- Fixed fence against which a painted panel, 600 mm wide and 10 mm thick, is pushed to locate its rear edge.
- Two pushers act from the front, 122 mm each side of the panel's centre, with up to 60 N each.
- The table has two M5 threads, 10 mm behind the panel's edge, at 225 mm left and 40 mm right of centre. The table ends 30 mm behind the panel.
- A screwdriving nozzle works 8 mm inside the panel's edge. From 9 mm above the panel it is 20 mm in diameter and may overhang the fence.
- Dry indoor use, two panels a minute at most.
- One per machine, 60 machines a year.

The fence has to stand above the panel but stay under the nozzle. At 13 mm high it rises 3 mm past the 10 mm panel and leaves 6 mm below the nozzle's wide part.

Phenolic laminate is used because painted edges hit it all day. It is routed from plate, with 2 mm corners.

The bar is 295 mm long, so it runs 15 mm past each screw and gives the edge a long line to settle on. At 20 mm wide it puts the screws on its centre line. Their heads sink 5.5 mm, below the top face. The 120 N of push is shared by two M5 screws and the friction under them.

CAD program (CadQuery, mm):

```python
"""Rear stop.

The origin is the middle of its underside, 92.5 mm left of the panel's centre and 10 mm behind the panel's edge; y points to the rear.
REAR_STOP gives the bar's two ends from the panel's centre.
"""

import cadquery as cq

CLEAR = {3: 3.4, 4: 4.5, 5: 5.5, 6: 6.6, 8: 9}
SINK = {3: 6.2, 4: 7.6, 5: 9.5, 6: 11}
REAR_STOP = (-240, 55)
STOP_W = 20
STOP_H = 13


def pair(v, about=0):
    return about - v, about + v


def stop_screws(length):
    return [(x, 0) for x in pair(length / 2 - 15)]


length = REAR_STOP[1] - REAR_STOP[0]

stop = (
    cq.Workplane("XY")
    .box(length, STOP_W, STOP_H, centered=(True, True, False))
    .edges("|Z")
    .fillet(2)
    .faces(">Z")
    .workplane(origin=(0, 0, STOP_H))
    .pushPoints(stop_screws(length))
    .cboreHole(CLEAR[5], SINK[5], 5.5)
)

result = stop
```
